- Keeps a round battery from rattling in a toy that children shake and drop.
- The battery is 14.5 mm across, 52.5 mm long and weighs 21 g. It lies against the roof of its bay.
- Datum: the flat inner face of the bay's door, under the battery's axis. The battery's lowest line is 1.6 mm above it.
- The free part of that face reaches 25 mm each way along the battery and 5.5 mm each way across it.
- It must stay on the door when the battery is changed.
- Indoors, dry, warmed a little by charging.
- 100,000 a year.

The pad has to fill a 1.6 mm gap and still press when sizes vary, so it must be soft and thicker than the gap. Foam 2.4 mm thick is squeezed by 0.8 mm, a third of its height.

It is 36 mm long, which supports over two thirds of the battery and keeps it from rocking. The width is 10 mm, inside the 11 mm that is free.

A flat outline with one thickness can be die cut straight from sheet, with no mould. The corners have a 2 mm radius, so that they do not lift as a sharp corner would once the pad is glued to the door.

The model, in CadQuery:

```python
"""Foam pad."""

import cadquery as cq

FOAM_L, FOAM_W, FOAM_R, FOAM_T = 36, 10, 2, 2.4  # squeezed by a third

result = (
    cq.Workplane("XY")
    .box(FOAM_L, FOAM_W, FOAM_T, centered=(True, True, False))
    .edges("|Z")
    .fillet(FOAM_R)
)
```
